An electric strut tilts a robot's cargo box. If its end switch fails, something must stop the rod before the ball nut runs off its screw. Please design that piece; 50 a year.

It rides on the 20 mm rod inside a barrel of 30 mm bore. Below it is a ring magnet, 20.2 x 28 mm, fixed on the rod's piston. Above it is the barrel's head, whose 23 mm bore is chamfered to 24 mm at the mouth.

Take the magnet's upper face as zero, with the rod at its working limit. The head's face is then 39.5 mm above. The switch trips after another 1.5 mm of travel, and the nut's body, which holds its balls, reaches the screw's end 13.5 mm past that limit. The strut can push with 3.1 kN. It is greasy and dry in there.

The length settles this part. It must be under 38 mm so that the switch trips first, and over 26 mm so that the nut stays on its screw. At 35 mm the rod stops 4.5 mm past its working limit: about 3 mm after the switch, and 9 mm before the nut's body reaches the end.

It is sawn from 25 x 2 mm tube of 6061-T6 and tumbled. The 21 mm bore leaves 0.5 mm round the rod, and the outside stays 2.5 mm clear of the barrel.

The tube's section of 144 mm² carries 3.1 kN at about 21 MPa. With 0.3 mm tumbled off both edges of its foot, 101 mm² is left there, and it presses on the magnet below with about 31 MPa, which is to be tested. The end is tighter: only the ring between the head's 24 mm chamfer and the 25 mm outside touches, 38 mm² while the edge is sharp, so the pressure there is at least 80 MPa. Tumbling rounds that edge: with 0.3 mm off it, 15 mm² is left and the pressure is about 200 MPa. 6061-T6 yields at about 240 MPa, so that is acceptable for a stop that is struck only when a switch has failed. Tumbling must take no more than 0.3 mm, for at 0.5 mm the flat ring is gone.

The model, in CadQuery:

```python
"""Stop sleeve."""

import cadquery as cq

STOP_SLEEVE = (25, 2, 35)  # diameter, wall and length; it keeps the nut on the screw

d, wall, length = STOP_SLEEVE

result = cq.Workplane("XY").circle(d / 2).circle(d / 2 - wall).extrude(length)
```
